The rear of a servo motor needs closing against cement dust and splashed water. It is opened only to service the position sensor and brake.

The motor's housing ends in a flat face, our datum. Seen from behind, the face is a 190 mm square whose corners are cut away by arcs of 42 mm radius centred on the square's corners. Long tools pass along these hollows to the motor's mounting screws, so they must stay open. The housing's bore is 169 mm, and four M5 threads lie at (±83, ±36) from its middle. Sensor and shaft end 11 mm short of the face.

No working load acts on the piece, but people lean and knock against it. A film of sealing compound is allowed in the joint. The annual number is 900.

A flat plate does the whole job, since the shaft ends 11 mm inside the housing. It is laser cut from 6 mm aluminium 5052-H32 and painted.

Its outline repeats the housing's end, with the four 42 mm hollows, so tools still reach the mounting screws. Between hollow and bore, the narrowest part of the joint is 134.3 − 42 − 84.5 = 7.8 mm wide. That is enough for a film of compound, and no gasket groove is needed.

The screws stand up to 166 mm apart, so the plate must be stiff enough to keep the joint closed between them; hence 6 mm. Countersinks 11.2 mm across take about 2.9 mm of it and leave the heads flush, with nothing to catch sleeves or dirt.

The part in CadQuery (millimetres):

```python
"""Large motor lid."""

import cadquery as cq

CLEARANCE = 5.5
SUNK_HEAD = 2.24

width = 190
notch = 42
lid = 6
tie_at = (83, 36)
d = 5
sink = SUNK_HEAD * d

notches = (
    cq.Workplane("XY")
    .rect(width, width, forConstruction=True)
    .vertices()
    .circle(notch)
    .extrude(lid)
)

result = (
    cq.Workplane("XY")
    .rect(width, width)
    .extrude(lid)
    .cut(notches)
    .edges("|Z")
    .fillet(2)
    .faces(">Z")
    .workplane(origin=(0, 0, lid))
    .rarray(2 * tie_at[0], 2 * tie_at[1], 2, 2)
    .cskHole(CLEARANCE, sink, 90)
)
```
